The elbow hinge of a powered orthosis swings on a steel journal that passes through an aluminium plate. Aluminium would wear against it, so the plate needs a bearing surface.

- Journal: 12.94 mm diameter, turning at up to 57 rpm, back and forth through at most 130 degrees.
- Plate: 3 mm thick, with a 16 mm reamed hole.
- Thin plastic washers, 13.3 mm inside and 40 mm outside, slide on both faces of the plate, so nothing may stand proud there.
- Radial load: up to 400 N for seconds.
- The bearing must stay in the plate without screws or adhesive.
- Indoor use, with little chance to add oil.
- Five a year.

The load is small for the area: 400 N on 13 x 2.7 mm is under 12 MPa, and the motion is slow. A plain phosphor bronze ring is enough if it is greased; a ball bearing wouldn't fit between a 12.94 mm journal and a 16 mm hole. Solid bronze holds no oil of its own and would wear if it ran dry, so bore and journal are greased when the hinge is put together, and again whenever it is taken apart.

I bore it to 13 mm, and ream it to that size again in the plate, because pressing closes it a little. This gives the journal 0.06 mm of running clearance. The outside is 16.05 mm, so it presses into the plate with 0.05 mm of interference and needs no other fixing. Its length is exactly the plate's 3 mm, with no flange, because the washers sweep over both faces.

One end has 0.3 mm chamfers inside and out. The outer one starts the press fit, and the inner one leads the journal in. Bore and outside are turned in one chucking, so they run true to each other, and the ring is then faced to length.

The part in build123d (millimetres):

```python
"""Hinge bush."""

from build123d import *

LEAD_IN = 0.3
BUSH_BORE = 13
BUSH_D = 16
BUSH_PRESS = 0.05
BAR_T = 3
BUSH_L = BAR_T  # pressed in flush


def half_section(points):
    """The section of a round piece, from (radius, z) corners."""
    with BuildSketch(Plane.XZ) as section:
        with BuildLine():
            Polyline(points, close=True)
        make_face()
    return section.sketch


bore, outside = BUSH_BORE / 2, (BUSH_D + BUSH_PRESS) / 2
with BuildPart() as bush:
    revolve(half_section([(bore, 0), (outside, 0), (outside, BUSH_L - LEAD_IN), (outside - LEAD_IN, BUSH_L), (bore + LEAD_IN, BUSH_L), (bore, BUSH_L - LEAD_IN)]), Axis.Z)

result = bush.part
```
